- Joins one fixed arm of a waiter robot to its mast and must let the arm come off for service.
- x runs outward from the robot's centreline; z is from the shoulder bar's axis.
- Shoulder bar: steel box section 30 x 30 x 2, open at x = 75. The opposite arm's joint uses the other half, so stay outside x = 0.
- The bar's rear wall has 6.6 mm holes at x = 22 and 64, z = ±6. Screws can be reached only from behind.
- Arm tube: upright 20 mm square steel tube, inner face at x = 168, to be welded on.
- Between them the part passes a 44 mm round hole in the body at x = 143.
- Load with a full tray: 28 N m of twist about the bar's axis, and about 90 N down at the arm tube.
- Indoor; 400 a year.

Twist governs, so I want a closed section that fits the bar. The bar is 26 mm inside; a 25 mm square tube slides in with 1 mm of play, and its 35 mm diagonal passes the body's hole. It is sawn from mild steel box section, which welds to the arm tube.

The wall is 3 mm because the screws thread straight into it: three turns of M6, where 2 mm would give two. A nut inside couldn't be reached. Stress in the tube is low, 28,000 / (2 x 22² x 3) = 9.6 MPa in shear.

The four threads lie in the rear wall only, matching the bar. Under twist, one row pulls while the stub's far edge bears on the bar, 15.5 mm away. That makes 28 / 0.0155 = 1,800 N, or 900 N for each of two screws.

The stub is 160 mm long, from x = 8 to the arm tube's face. So 67 mm lies inside the bar, and the two arms' stubs stay 16 mm apart.

The part in CadQuery (millimetres):

```python
"""Arm stub. Slides into the shoulder bar; its outer end is at x = 0."""

import cadquery as cq

STUB, STUB_WALL, STUB_END, STUB_SCREW_X, STUB_ROWS = 25, 3, 8, (22, 64), 12
STUB_SCREWS = [(x, s * STUB_ROWS / 2) for x in STUB_SCREW_X for s in (1, -1)]  # x, z: a row near each corner of the bar takes the tray's moment
TUBE = 20
TUBE_X = 178

STUB_L = TUBE_X - TUBE / 2 - STUB_END

bore = cq.Workplane("YZ").rect(STUB - 2 * STUB_WALL, STUB - 2 * STUB_WALL).extrude(-STUB_L)
screws = (
    cq.Workplane("ZX")
    .pushPoints([(z, x - STUB_END - STUB_L) for x, z in STUB_SCREWS])
    .circle(3)  # M6
    .extrude(STUB)
)

result = (
    cq.Workplane("YZ")
    .rect(STUB, STUB)
    .extrude(-STUB_L)
    .edges("|X")
    .fillet(STUB_WALL)
    .cut(bore)
    .cut(screws)
)
```
